- Mounts a spinning laser scanner of 0.17 kg on top of a rover's dome.
- Datum: centre of the underside; y rearward, z up.
- Dome: flat crown, 48 mm across, falling away beyond as a sphere of radius 122 mm. Three M3 screws come up from inside on a radius of 16 mm, the first at the rear, and reach 3 mm above the crown.
- Scanner: tapped M2.5 holes, 5.5 mm deep, at (±28, -28) and (±20, 42).
- Under its deck hang a case 7.4 mm deep, with a plug 2.5 mm below that, and at (0, 46) a motor 24.4 mm across and 12.3 mm deep.
- The plug's lead, 3.5 mm thick, runs straight down into the dome through the centre; the plug is 10.9 mm across its corners.
- Pupils may lift the whole rover, 15 N, by the scanner.
- Indoor use; 100 a year.

The scanner's holes lie well outside the flat crown, so the adapter is a 46 mm disc with four arms, 4 mm thick, and a post on each. It prints in PETG with its flat face down.

The posts are 21.7 mm high. That leaves 21.7 - 7.4 - 4 = 10.3 mm between disc and case for the plug and its lead, and the motor hangs 5.4 mm above arm level. The centre hole is 12 mm, so the plug passes.

M2.5 x 25 screws go up through the posts. Their heads sink 1.7 mm into the underside, which leaves 5 mm of thread in the deck. The holes are 2.9 mm, so a printed pattern can be slightly off. Stepped layers bridge each head's recess.

Brass inserts in the disc take the three M3 screws. Lifted by the scanner, each arm carries about 3.7 N on average. On the longer rear arms, 23.5 mm beyond the disc, that would make 87 / 21 = 4 MPa.

The model, in CadQuery:

```python
"""Lidar adapter."""

import math
import cadquery as cq

LAYER = 0.2
INSERT_D = 4
CROWN_HOLE_D, CROWN_BOLT_R = 12, 16
ADAPTER_D, ADAPTER_T, ADAPTER_H, ADAPTER_ARM, ADAPTER_POST_D = 46, 4, 21.7, 8, 6.4
LIDAR_HOLES = [(28, -28), (-28, -28), (20, 42), (-20, 42)]  # RPLIDAR A1 pattern
LIDAR_SCREW_SEAT = 1.7
LIDAR_SCREW_CLEAR = 2.9  # ISO 273 medium for M2.5
CROWN_BOLTS = [(CROWN_BOLT_R * math.sin(math.radians(a)), CROWN_BOLT_R * math.cos(math.radians(a))) for a in (0, 120, 240)]


def bridge_steps(hole, pocket):
    """Over a pocket that opens to the bed: one layer spans it on both sides of the hole, and the next spans the slot."""
    return (
        cq.Workplane("XY")
        .box(hole, pocket, LAYER, centered=(True, True, False))
        .union(cq.Workplane("XY").box(hole, hole, 2 * LAYER, centered=(True, True, False)))
    )


adapter = cq.Workplane("XY").circle(ADAPTER_D / 2).extrude(ADAPTER_T)
for x, y in LIDAR_HOLES:
    arm = (
        cq.Workplane("XY")
        .center(x * 0.6, y * 0.6)
        .slot2D(0.8 * math.hypot(x, y) + ADAPTER_ARM, ADAPTER_ARM, math.degrees(math.atan2(y, x)))
        .extrude(ADAPTER_T)
    )
    adapter = adapter.union(arm)

adapter = (
    adapter.pushPoints([(0, 0)])
    .circle(CROWN_HOLE_D / 2)
    .pushPoints(CROWN_BOLTS)
    .circle(INSERT_D / 2)
    .cutBlind(ADAPTER_T)
)
adapter = adapter.union(
    cq.Workplane("XY").pushPoints(LIDAR_HOLES).circle(ADAPTER_POST_D / 2).extrude(ADAPTER_H)
)

underside = cq.Workplane(cq.Plane(origin=(0, 0, 0), xDir=(1, 0, 0), normal=(0, 0, -1)))
adapter = (
    adapter.copyWorkplane(underside)
    .pushPoints([(x, -y) for x, y in LIDAR_HOLES])
    .cboreHole(LIDAR_SCREW_CLEAR, 5.2, LIDAR_SCREW_SEAT, ADAPTER_H)  # sunk screw heads
)
for x, y in LIDAR_HOLES:
    adapter = adapter.cut(bridge_steps(LIDAR_SCREW_CLEAR, 5.2).translate((x, y, LIDAR_SCREW_SEAT)))

result = adapter
```
